At the end of each drone arm, a metal motor mount closes the tip from below. Design the upper half: it clamps the arm tube, shelters the speed controller and carries an antenna.

Origin: motor axis on tube axis; x outward, z up.
- Tube 24 mm across, ending at x = 0.
- The mount meets you at z = 0 over a 0.5 mm gasket. It is 28 mm wide, starts with a half sleeve at x = −38, ends at x = 31 with 5.5 mm corners, and has M2.5 threads at x = −21 and −3, y = ±16.
- Controller board: 22 wide, 1.6 thick, upright, inner face at x = 19.5, top edge at z = 22.5.
- Light lens in the end wall: 9 × 26 mm, centred on z = 0.
- Antenna housings sit at z = 26; their socket spans x = 4 to 29, y = ±12, corners 3.5 mm. Up to two 1.4 mm coaxial cables pass up.

The motor lifts the mount with 40 N. Outdoors, 80,000 a year.

Thrust presses the lower half against the tube, so this half mainly has to keep the clamp tight and the rain out. Glass-filled nylon is stiff enough for the screws, lets radio waves pass better than metal, and moulds the whole shape at once.

- A half sleeve with a 3 mm wall lies over the tube. Its screw bosses reach up to z = 10, with holes from 2.8 mm for M2.5.
- The tower has 1.8 mm walls and a 2 mm roof at z = 26.
- The lower faces stop at z = 0.2. With the same gap below, the 0.5 mm gasket is squeezed to 0.4 mm.
- Ribs form 1.7 mm slots for the 1.6 mm board, and stops sit 0.1 mm above its edge.
- A 3 mm high spigot fits the antenna's socket with 0.1 mm of room for glue. A 4.5 mm hole passes both cables.
- The notch for the lens widens toward the split, so it leaves the mould freely.

The model, in FreeCAD:

```python
"""Tip housing."""

import math
import FreeCAD as App
import Part
from FreeCAD import Vector

WALL = 2
PCB = 1.6
ESC_X, ESC_Z, ESC = 19.5, 0.5, (22, 44)
TUBE_D = 24
CLAMP_FROM, CLAMP_D, SPLIT, TIP_X, TIP_W, TOWER_X, TOWER_Z = -38, 30, 0.2, 31, 28, 2, 26
CLAMP_SCREWS = [(x, 16 * s) for x in (-21, -3) for s in (1, -1)]
CLAMP_UP = 10
COAX_HOLE = (10, 7.5)
CLAMP_BOSS = 7
LENS = (9, 26)
X = Vector(1, 0, 0)
Z = Vector(0, 0, 1)


def tan(a):
    return math.tan(math.radians(a))


def oblong(x0, x1, y0, y1, radius=0, z=0, inset=0):
    """A rectangle with rounded corners at height z, shrunk all round by inset."""
    y0, y1 = sorted((y0, y1))
    x0, x1, y0, y1 = x0 + inset, x1 - inset, y0 + inset, y1 - inset
    if not radius:
        return Part.makePolygon([Vector(x0, y0, z), Vector(x1, y0, z), Vector(x1, y1, z), Vector(x0, y1, z), Vector(x0, y0, z)])
    r = radius - inset
    return Part.Wire([
        Part.makeLine(Vector(x0 + r, y0, z), Vector(x1 - r, y0, z)),
        Part.makeCircle(r, Vector(x1 - r, y0 + r, z), Z, 270, 360),
        Part.makeLine(Vector(x1, y0 + r, z), Vector(x1, y1 - r, z)),
        Part.makeCircle(r, Vector(x1 - r, y1 - r, z), Z, 0, 90),
        Part.makeLine(Vector(x1 - r, y1, z), Vector(x0 + r, y1, z)),
        Part.makeCircle(r, Vector(x0 + r, y1 - r, z), Z, 90, 180),
        Part.makeLine(Vector(x0, y1 - r, z), Vector(x0, y0 + r, z)),
        Part.makeCircle(r, Vector(x0 + r, y0 + r, z), Z, 180, 270),
    ])


def slot(x, y, length, width, z=0, inset=0):
    """A slot along y at height z, shrunk all round by inset."""
    r = width / 2 - inset
    c = (length - width) / 2
    return Part.Wire([
        Part.makeCircle(r, Vector(x, y + c, z), Z, 0, 180),
        Part.makeLine(Vector(x - r, y + c, z), Vector(x - r, y - c, z)),
        Part.makeCircle(r, Vector(x, y - c, z), Z, 180, 360),
        Part.makeLine(Vector(x + r, y - c, z), Vector(x + r, y + c, z)),
    ])


def block(outline, size, start, end, draft):
    """The outline extruded from start to end, narrowing by the draft."""
    inset = abs(end - start) * tan(draft)
    return Part.makeLoft([outline(*size, z=start), outline(*size, z=end, inset=inset)], True, True)


def clamp_half():
    """Half a sleeve round the tube with its four screw bosses, above the split."""
    r = CLAMP_D / 2
    profile = [(9, CLAMP_FROM), (r - 0.4, CLAMP_FROM + 0.5), (r + 0.6, CLAMP_FROM + 1.5), (r + 0.6, CLAMP_FROM + 4), (r, CLAMP_FROM + 5), (r, TOWER_X + 3), (r - 1.6, TOWER_X + 7), (9, TOWER_X + 7.5)]
    points = [Vector(x, radius, 0) for radius, x in profile]
    sleeve = Part.Face(Part.makePolygon(points + points[:1])).revolve(Vector(0, 0, 0), X, 180)
    above = Part.makeBox(60, 40, 20, Vector(CLAMP_FROM - 2, -20, SPLIT))
    bosses = [
        block(slot, (x, 0, 2 * CLAMP_SCREWS[0][1] + CLAMP_BOSS, CLAMP_BOSS), SPLIT, CLAMP_UP, 2)
        for x in sorted({x for x, y in CLAMP_SCREWS})
    ]
    return sleeve.common(above).multiFuse(bosses)


def tube_seat():
    """The seat of the tube, and the notch for the light's lens."""
    tube = Part.makeCylinder(TUBE_D / 2, TOWER_X + 4 - CLAMP_FROM, Vector(TOWER_X + 3, 0, 0), Vector(-1, 0, 0))
    low, high, top = LENS[0] / 2 + 0.5, LENS[0] / 2 + 0.05, LENS[1] / 2 + 0.05
    points = [Vector(TIP_X - 4, y, z) for y, z in ((low, 0), (high, top), (-high, top), (-low, 0), (low, 0))]
    notch = Part.Face(Part.makePolygon(points)).extrude(X * 5)
    return [tube, notch]


def board_slots(start, end, draft):
    """Ribs between which the speed controller stands"""
    return [
        block(oblong, (x - 1, x + 1, side * (ESC[0] / 2 - 1.2), side * (TIP_W / 2 - 1)), start, end, draft)
        for side in (1, -1)
        for x in (ESC_X - 1.05, ESC_X + PCB + 1.05)
    ]


def tower_outline(inset):
    return (TOWER_X + inset, TIP_X - inset, inset - TIP_W / 2, TIP_W / 2 - inset, 5.5 - inset)


housing = block(oblong, tower_outline(0), SPLIT, TOWER_Z, 1)
housing = housing.fuse(clamp_half())
housing = housing.fuse(block(oblong, (TOWER_X - 8, TOWER_X + 10, -9.5, 9.5, 8.5), 11, 21, 37))  # blends the sleeve into the tower
housing = housing.removeSplitter()
housing = housing.cut(block(oblong, tower_outline(1.8), SPLIT, TOWER_Z - WALL, 1))
housing = housing.fuse(block(oblong, tower_outline(2.1), TOWER_Z, TOWER_Z + 3, 4))  # spigot for the antenna
housing = housing.cut(block(oblong, tower_outline(3.7), TOWER_Z + 3, TOWER_Z, 1))
for side in (1, -1):
    stop = (ESC_X - 1, ESC_X + PCB + 1, side * 10.1, side * 12.8)
    housing = housing.fuse(block(oblong, stop, TOWER_Z - WALL, ESC_Z + ESC[1] / 2 + 0.1, 1))
for rib in board_slots(TOWER_Z - WALL, 15, 1):
    housing = housing.fuse(rib)
housing = housing.removeSplitter()
for tool in tube_seat():
    housing = housing.cut(tool)
housing = housing.cut(Part.makeCylinder(4.5 / 2, WALL, Vector(*COAX_HOLE, TOWER_Z - WALL)))
for x, y in CLAMP_SCREWS:
    housing = housing.cut(Part.makeCone(2.8 / 2, 2.8 / 2 + CLAMP_UP * tan(0.5), CLAMP_UP, Vector(x, y, 0)))

result = housing.removeSplitter()
Part.show(result)
```
